High on a field robot's mast, a camera looks down at the crop and needs a housing. Datum: the mast's axis, 40 mm below its upper end; the mast is a 30 mm square tube with a 5.5 mm cross hole 14 mm above the datum, and runs some 850 mm further down. The camera's body is 29 × 29 × 30 mm, with a socket on top. Its mounting plate has two screws 50 mm apart, and the lens reaches 36 mm below the body. It looks 18° forward of the mast's axis, and the mast must stay out of its picture up to about 20° behind that line. A glass disc, 68 × 2 mm, protects the lens. The 5 mm lead goes down inside the mast. The aim, once calibrated, must not shift. Expect sun, rain and spray. Only 25 are made a year.

At 25 a year a mould for this shape would never pay, so the hood is sintered in PA12 and painted against the sun. Printing also allows the tilted camera seat, the cable way and the neck in one piece.

The camera sits in a bullet-shaped shell with 3 mm walls above the camera's seat, its mouth 63 mm ahead of the mast. From there the mast enters the picture only about 21° behind the line of sight. The glass is bedded in silicone up against a ledge 7 mm inside the mouth, which shades it and keeps drops off. As the mouth faces down, only this bond holds the glass. The camera's two screws cut into 2.3 mm pilot holes.

A socket of 30.5 mm square, 40 mm deep, takes the mast. Epoxy fills the 0.25 mm gap on each side, so the aim cannot shift. The collar below is slit, and the M5 cross bolt draws it onto the mast. A 16 mm channel leads the cable from the shell into the tube.

The part in build123d (millimetres):

```python
"""Camera hood. Origin: the mouth of the socket that takes the mast."""

from collections import namedtuple
from build123d import *

PITCH = {3: 0.5, 4: 0.7, 5: 0.8, 6: 1, 8: 1.25, 10: 1.5}
CLEAR = {3: 3.4, 4: 4.5, 5: 5.5, 6: 6.6, 8: 9, 10: 11}
COUNTERSINK = 13.44  # ISO 10642 M6
SIDES = (-1, 1)
X = Vector(1, 0, 0)
Z = Vector(0, 0, 1)
ON_FLOOR = (Align.CENTER, Align.CENTER, Align.MIN)
MAST = 30
HOOD_SOCKET, HOOD_NECK, HOOD_WALL, HOOD_BOLT, HOOD_COLLAR, HOOD_SLIT = 40, 42, 3, 14, 24, 2
HOOD_MOUTH, HOOD_TILT = (0, -63, 38), 18
HOOD_PROFILE = [(38, 0), (45, 25), (48, 55), (46, 90), (38, 120), (26, 142), (13, 153), (0, 156)]  # radius, height above the mouth
WINDOW_D = 68
WINDOW_SEAT = 7
CAMERA_SEAT = 50
CAMERA_SCREW_X = 25
Bore = namedtuple("Bore", "at along d depth kind pitch sink", defaults=("plain", None, COUNTERSINK))  # kind: plain, reamed, sunk, tapped (through) or blind (tapped)


def spot(place, x=0, y=0, z=0):
    return (place * Pos(x, y, z)).position


def heading(place, way):
    return spot(place, *way) - place.position


def disc(d, z0, z1, mode=Mode.ADD):
    """A cylinder on the z axis."""
    add(Solid.make_cylinder(d / 2, z1 - z0, Plane.XY.offset(z0)), mode=mode)


def drill(bores):
    holes, ends = [], []
    for b in bores:
        mouth = Plane(origin=b.at, z_dir=b.along)
        holes.append(Solid.make_cylinder(b.d / 2, b.depth + 0.5, mouth.offset(-0.5)))
        if b.kind == "blind":  # the tap drill goes three pitches deeper
            ends.append(Solid.make_cylinder((b.d - PITCH[b.d]) / 2, b.depth + 3 * PITCH[b.d], mouth))
        if b.kind == "sunk":
            ends.append(Solid.make_cone(b.sink / 2, 0, b.sink / 2, mouth))
    for cuts in filter(None, (holes, ends)):
        add(cuts, mode=Mode.SUBTRACT)


HOOD_AXIS = Pos(HOOD_MOUTH) * Rot(-HOOD_TILT, 0, 0)


def hood_bullet(under=0, start=0):
    with BuildPart() as bullet:
        with BuildSketch(Plane.XZ):
            with BuildLine():
                top = HOOD_PROFILE[-1][1]
                crown = Spline([(max(r - under, 0), s * (1 - under / top)) for r, s in HOOD_PROFILE], tangents=[(0.35, 1), (-1, 0)], tangent_scalars=(1, 1))
                Polyline(crown @ 1, (0, 0), crown @ 0)
            make_face()
        revolve(axis=Axis.Z)
        if start:
            split(bisect_by=Plane.XY.offset(start))
    return HOOD_AXIS * Rot(0, 0, -90) * bullet.part


with BuildPart() as hood:
    for z, y, w, deep, r in ((20, 0, HOOD_NECK, HOOD_NECK, 9), (50, -7, 46, 56, 15), (85, -16, 58, 70, 25), (125, -20, 50, 62, 23)):
        with BuildSketch(Plane.XY.offset(z)):  # the neck flows into the back of the bullet
            with Locations((0, y)):
                RectangleRounded(w, deep, r)
    loft()
    with BuildSketch():
        RectangleRounded(HOOD_NECK + 2, HOOD_NECK + 2, 9)
    extrude(amount=HOOD_COLLAR)
    with Locations((0, -HOOD_NECK / 2)):  # the slit lets the bolt draw the collar onto the mast
        Box(HOOD_SLIT, HOOD_NECK / 2, HOOD_COLLAR, align=ON_FLOOR, mode=Mode.SUBTRACT)
    add(hood_bullet())
    add(hood_bullet(HOOD_WALL, CAMERA_SEAT + 10), mode=Mode.SUBTRACT)
    with Locations(HOOD_AXIS):
        disc(WINDOW_D + 2, -1, WINDOW_SEAT, Mode.SUBTRACT)
        disc(WINDOW_D - 6, 0, CAMERA_SEAT, Mode.SUBTRACT)
        Box(31, 31, CAMERA_SEAT + 12, align=ON_FLOOR, mode=Mode.SUBTRACT)
    Box(MAST + 0.5, MAST + 0.5, HOOD_SOCKET, align=ON_FLOOR, mode=Mode.SUBTRACT)  # epoxy fills the gap, so that the camera keeps its aim
    drill([Bore((0, 3, HOOD_SOCKET - 4), (0, -0.12, 1), 16, 80), Bore((-HOOD_NECK, 0, HOOD_BOLT), X, CLEAR[5], 2 * HOOD_NECK)])
    drill([Bore(spot(HOOD_AXIS, s * CAMERA_SCREW_X, 0, CAMERA_SEAT), heading(HOOD_AXIS, Z), 2.3, 11) for s in SIDES])

result = hood.part
```
